A tin toy robot has a round ear on each side of its head. The ear is decoration, but it also has to hold the front and back halves of the head together.

Datum: the ear's centre on the seam, at the head's flat side wall.

- Both walls are 0.25 mm sheet. Along the seam a lap about 3 mm wide stands 0.45 mm proud of them.
- Each half has one slot, 1.0 mm wide and 4.2 mm high, centred 4.7 mm from the seam.
- The only way inside is a 4.8 mm hole in the back of the head, level with the ear and 3.7 mm in from the side wall.
- A child may pull on it with 10 N. No sharp edge may be left outside.
- Indoor use, handled often.
- 60,000 a year.

I make the ear as a drawn cup of 0.25 mm DC01, 10.2 mm across and 5.6 mm deep, with a shallow dome on its end, then paint it. A cup turns its cut rim toward the head, where fingers don't meet it, and its wall lines up with both slots.

Below the rim the wall is trimmed to two tabs, 4 mm wide, one for each half of the head. The rim stands on the proud lap. The tabs go through the slots and are folded inward by a hook through the hole in the back of the head. The fold lies 0.7 mm below the rim, which is the 0.45 mm lap plus the 0.25 mm wall, so the ear sits tight.

A 10 N pull puts 5 N on each tab, about 0.8 mm from the slot's edge: 4 N mm / (4 × 0.25² / 6) = 96 MPa, below the yield of this steel.

The model, in OpenSCAD:

```openscad
// Ear.

$fn = 96;

TIN = 0.25;
LAP_PLAY = 0.2;
LAP = TIN + LAP_PLAY;  // how far the front shell's lap stands proud
EAR_D = 10.2;
EAR_TAB_W = 4;
EAR_H = 5.6;
EAR_EDGE_R = 1.5;
EAR_DOME_D = 6.4;
EAR_DOME_H = 0.8;
EAR_TAB_L = 2.4;

folded = true;
eps = 0.01;

function at_angle(radius, angle, centre = [0, 0]) =
    [centre[0] + radius * cos(angle), centre[1] + radius * sin(angle)];

function bearing(start, end) = atan2(end[1] - start[1], end[0] - start[0]);

// The arc round one corner [x, y, radius] of a path, moved to the left by a distance.
function bend(before, corner, after, by) =
    let (
        way_in = bearing(before, corner),
        turn = bearing(corner, after) - way_in,  // left is positive
        side = sign(turn),
        reach = corner[2] * tan(abs(turn) / 2),
        centre = at_angle(side * corner[2], way_in + 90, at_angle(-reach, way_in, corner)),
        steps = ceil($fn * abs(turn) / 360)
    )
    [for (i = [0:steps])
        at_angle(corner[2] - side * by, way_in + turn * i / steps - side * 90, centre)];

// One side of a bent strip, from end to end.
function strip_side(path, by) =
    let (last = len(path) - 1)
    [
        at_angle(by, bearing(path[0], path[1]) + 90, path[0]),
        for (k = [1:last - 1]) each bend(path[k - 1], path[k], path[k + 1], by),
        at_angle(by, bearing(path[last - 1], path[last]) + 90, path[last])
    ];

// The section of a bent strip, from the corners of its middle line.
module band(path, thickness) {
    right = strip_side(path, -thickness / 2);
    left = strip_side(path, thickness / 2);
    polygon(concat(right, [for (k = [len(left) - 1:-1:0]) left[k]]));
}

// The ear's middle line in (r, z), from the end of a tab to the top of the dome; z = 0 is its rim.
function ear_path(folded = true) =
    let (
        r = (EAR_D - TIN) / 2,
        top = EAR_H - TIN / 2,
        under = -LAP - 1.5 * TIN,
        tab = folded ? [[r - EAR_TAB_L, under], [r, under, 0.25]]
                     : [[r, under - 0.85 * EAR_TAB_L]]
    )
    concat(tab, [
        [r, top, EAR_EDGE_R - TIN / 2],
        [EAR_DOME_D / 2, top, 0.6],
        [EAR_DOME_D / 2 - 1.3, top + EAR_DOME_H, 1.5],
        [0, top + EAR_DOME_H]
    ]);

module ear() {
    difference() {
        rotate_extrude()
            band(ear_path(folded), TIN);
        // below the rim only the two tabs stay
        for (v0 = [-EAR_D - eps, EAR_TAB_W / 2])
            translate([-EAR_D, v0, -EAR_H])
                cube([2 * EAR_D, EAR_D + eps - EAR_TAB_W / 2, EAR_H]);
    }
}

ear();
```
